Design the driven gear of a toy quadcopter's rotor. It sits at the lower end of the rotor shaft and runs dry, in dust, at up to 5,280 rpm.

- Datum: the shaft's lower end; z upward.
- Shaft: steel tube of 1.97 mm, knurled over its lowest 3.6 mm.
- Mating pinion: nylon, 11 teeth, module 0.3, 20 degrees, profile shift +0.35, teeth thinned by 0.03. It spans z = 1.4 to 4.9, and its axis is 12.9 away.
- Backlash: about 0.1, as the centres may vary by as much.
- Above: a nylon washer of 5 mm outside at z = 4.1, which takes the rotor's lift of 0.54 N from this part. A fixed ring hangs down to z = 4.5 near the teeth.
- Around: a wall of 24 mm inside diameter.
- Torque: 8.2 mN m at most.
- 200,000 a year, as light as possible.

The centre distance fixes the count: 2 x 12.9 / 0.3 - 11 = 75 teeth. A shift of -0.35 balances the pinion's, and thinning the teeth by 0.07 brings the backlash to 0.1.

Tooth load is small: 8.2 / 11.25 = 0.73 N. On a face 2 wide, with a form factor of 0.4, that is 0.73 / (2 x 0.3 x 0.4) = 3 MPa. Acetal carries it easily and runs well dry against nylon.

The middle can therefore be mostly air. Six spokes, 1.1 wide and 1 thick, join a slim rim to a hub of 4.6. The hub is 4.1 long, so the knurl has its full length to bite. The bore is 1.92, 0.05 under the shaft. The hub stands 0.1 proud of the teeth and bears on the washer.

Injection moulding suits the shape. One mould half forms both teeth and bore, which keeps them concentric.

CAD program (CadQuery, mm):

```python
"""Gear wheel."""

import math
import cadquery as cq

MODULE = 0.3
WHEEL_TEETH = 75
SHIFT = 0.35
PRESSURE_ANGLE = 20
WHEEL_THINNING = 0.07
DEDENDUM = 1.4
WHEEL_FACE, WHEEL_RIM_D, WHEEL_HUB_D, WHEEL_HUB, WHEEL_SPOKES, WHEEL_SPOKE = 2, 19.6, 4.6, 4.1, 6, 1.1
WHEEL_WEB, WHEEL_PROUD, WHEEL_ROUND, WHEEL_BORE = 1, 0.1, 0.4, 1.92


def gear_outline(plane, teeth, shift, thinning, phase=0):
    """Involute spur teeth; at phase 0 a tooth points along +x."""
    alpha = math.radians(PRESSURE_ANGLE)
    pitch = MODULE * teeth / 2
    base, tip, root = pitch * math.cos(alpha), pitch + MODULE * (1 + shift), pitch - MODULE * (DEDENDUM - shift)
    thick = MODULE * (math.pi / 2 + 2 * shift * math.tan(alpha)) - thinning
    half = (root + tip) / 2

    def flank(radius, middle, side):
        roll = math.acos(min(base / radius, 1))
        turn = middle + side * (thick / (2 * pitch) + math.tan(alpha) - alpha - math.tan(roll) + roll)
        return radius * math.cos(turn), radius * math.sin(turn)

    middles = [2 * math.pi * (phase + k) / teeth for k in range(teeth)]
    gear = plane.moveTo(*flank(root, middles[0], -1))
    for k, middle in enumerate(middles):
        if k > 0:
            gear = gear.lineTo(*flank(root, middle, -1))
        gear = (
            gear.threePointArc(flank(half, middle, -1), flank(tip, middle, -1))
            .lineTo(*flank(tip, middle, 1))
            .threePointArc(flank(half, middle, 1), flank(root, middle, 1))
        )
    return gear.close()


def wheel_windows(plane):
    windows = plane.circle(WHEEL_RIM_D / 2 - 0.2).circle(WHEEL_HUB_D / 2 + 0.3).extrude(WHEEL_WEB)
    spoke = plane.box(WHEEL_RIM_D / 2, WHEEL_SPOKE, WHEEL_WEB, centered=(False, True, False))
    for k in range(WHEEL_SPOKES):
        windows = windows.cut(spoke.rotate((0, 0, 0), (0, 0, 1), 360 * k / WHEEL_SPOKES))
    return windows.edges("|Z").fillet(WHEEL_ROUND)


top = WHEEL_HUB - WHEEL_PROUD           # the hub stands proud, and bears on the thrust washer
bore = WHEEL_BORE / 2
underside = cq.Workplane("XY", origin=(0, 0, top - WHEEL_FACE))

rim = (
    gear_outline(underside, WHEEL_TEETH, -SHIFT, WHEEL_THINNING, 0.5)
    .extrude(WHEEL_FACE)
    .cut(underside.circle(WHEEL_RIM_D / 2).extrude(WHEEL_FACE))
)
web = (
    underside.circle(WHEEL_RIM_D / 2 + WHEEL_ROUND)
    .circle(WHEEL_HUB_D / 2 - WHEEL_ROUND)
    .extrude(WHEEL_WEB)
    .cut(wheel_windows(underside))
)
hub = (
    cq.Workplane("XZ")
    .polyline([(bore, 0.2), (bore + 0.2, 0), (WHEEL_HUB_D / 2 - 0.2, 0), (WHEEL_HUB_D / 2, top - WHEEL_FACE),
               (WHEEL_HUB_D / 2 - 0.1, WHEEL_HUB), (bore, WHEEL_HUB)])
    .close()
    .revolve(360, (0, 0, 0), (0, 1, 0))
)

result = rim.union(web).union(hub)
```
